A retracting leg is held down by a crank, and the crank turns in a plain bush. The block supports that bush, so that landing loads stay off the servo. It lies flat on the outside of a 3 mm laminate frame.

Take the crank's axis as origin, with x along the servo. The bush is 14 mm outside and 12 inside, with its flange on the frame's inner face. It is 12 mm long with the flange, and its body passes the frame and reaches 8 mm beyond. The servo's case is 40 x 20 mm, centred at x = -10, and begins 10.9 mm from the frame. Its four fixing holes are at x = 14 and -34, y = 5 and -5, and M3 screws from the frame pass there to the servo's mounts.

In a landing the link pulls on the crank with 1.1 kN, 16.5 mm from the bush's middle. The bush stands 80 MPa at rest. 40 a year.

The link pulls well outside the bush, so it tilts the crank as well as loading it. Over 12 mm of length the pressure at the bush's edge is 1,100 / (12 x 12) + 6 x 1,100 x 16.5 / (12 x 12^2) = 71 MPa, inside the 80 allowed. The frame alone would back only 3 mm of that length.

So the block is 7.94 mm thick, a stock plate size that backs the rest of the bush and stays 3 mm clear of the servo. Its outline is 56 x 20 mm with 4 mm corners, just enough to take in all four screws and leave 3 mm beside the bush.

The outline is laser-cut from 6061-T6. A laser's edge isn't good enough for a bush, so the 14 mm bore is reamed in a jig, and the four 3.2 mm holes are drilled in the same one. That keeps bush and servo in line. The same screws clamp the block to the frame, so it needs none of its own.

The part in CadQuery (millimetres):

```python
"""Servo block. With the frame it holds the crank's long bush, which keeps the landing load off the servo."""

import cadquery as cq

M3_CLOSE = 3.2
SERVO_SHAFT = 10
SERVO_HOLES = [(x - SERVO_SHAFT, y) for x in (24, -24) for y in (5, -5)]
BUSH_D = 14
SERVO_BLOCK, SERVO_BLOCK_T = (56, 20), 7.94

block = (
    cq.Workplane("XY")
    .center(-SERVO_SHAFT, 0)
    .rect(*SERVO_BLOCK)
    .extrude(SERVO_BLOCK_T)
    .edges("|Z")
    .fillet(4)
)
bores = (
    cq.Workplane("XY")
    .circle(BUSH_D / 2)
    .pushPoints(SERVO_HOLES)
    .circle(M3_CLOSE / 2)
    .extrude(SERVO_BLOCK_T)
)

result = block.cut(bores)
```
